At each end of a servo motor's magnet rotor sits a ring that keeps the core and magnets in place along the shaft and gives somewhere to put balancing putty. It presses on a steel seat of 35.035 h6 and must stay tight at 100 °C and 3000 rpm; one face lies on the core, which is 76 mm across with magnets outside it to 83.6 mm, and at the front a shaft collar stands 3 mm from the core. It must not short-circuit the magnets' ends, and has to clear a stator bore of 85.6 mm. The yearly need is 40,000.

Ordinary steel against the magnets' ends would carry flux from pole to pole, so the ring is stainless 304. It is a flat part, blanked with its holes from 3 mm sheet, which fills the space up to the collar.

At 80 mm across, it overlaps the inner 2 mm of the magnets and stays well clear of the stator. Eight 5 mm holes on a 30 mm radius hold the putty, so a correction can be placed near any angle.

Stainless grows more than the shaft. Over 80 K the difference on 35 mm is about 0.015 mm. The bore is therefore ground to 34.975 mm, which gives 0.06 mm of interference cold and leaves about 0.045 mm hot, before tolerances. A 0.5 mm chamfer on one side starts it on the seat.

The model, in FreeCAD:

```python
"""Balance ring."""

import FreeCAD as App
import Part
from FreeCAD import Vector

LEAD_IN = 0.5
CORE_BORE = 35
BALANCE_D = 80
BALANCE_T = 3
BALANCE_HOLES = (8, 5, 30)
BALANCE_BORE_D = CORE_BORE - 0.025      # the stainless rings grow more than the shaft, and stay tight when hot


def section(points):
    """Half a section through the axis, for a revolve."""
    corners = [Vector(x, 0, z) for x, z in points]
    return Part.Face(Part.makePolygon(corners + corners[:1]))


BALANCE_BORE = [(BALANCE_BORE_D / 2 + LEAD_IN, BALANCE_T), (BALANCE_BORE_D / 2, BALANCE_T - LEAD_IN), (BALANCE_BORE_D / 2, 0)]

count, d, r = BALANCE_HOLES
ring = section([*BALANCE_BORE, (BALANCE_D / 2, 0), (BALANCE_D / 2, BALANCE_T)]).revolve(Vector(0, 0, 0), Vector(0, 0, 1), 360)
hole = Part.makeCylinder(d / 2, BALANCE_T + 2, Vector(r, 0, -1))
ring = ring.cut([hole.rotated(Vector(0, 0, 0), Vector(0, 0, 1), i * 360 / count) for i in range(count)])  # take the balancing putty

result = ring
Part.show(result)
```
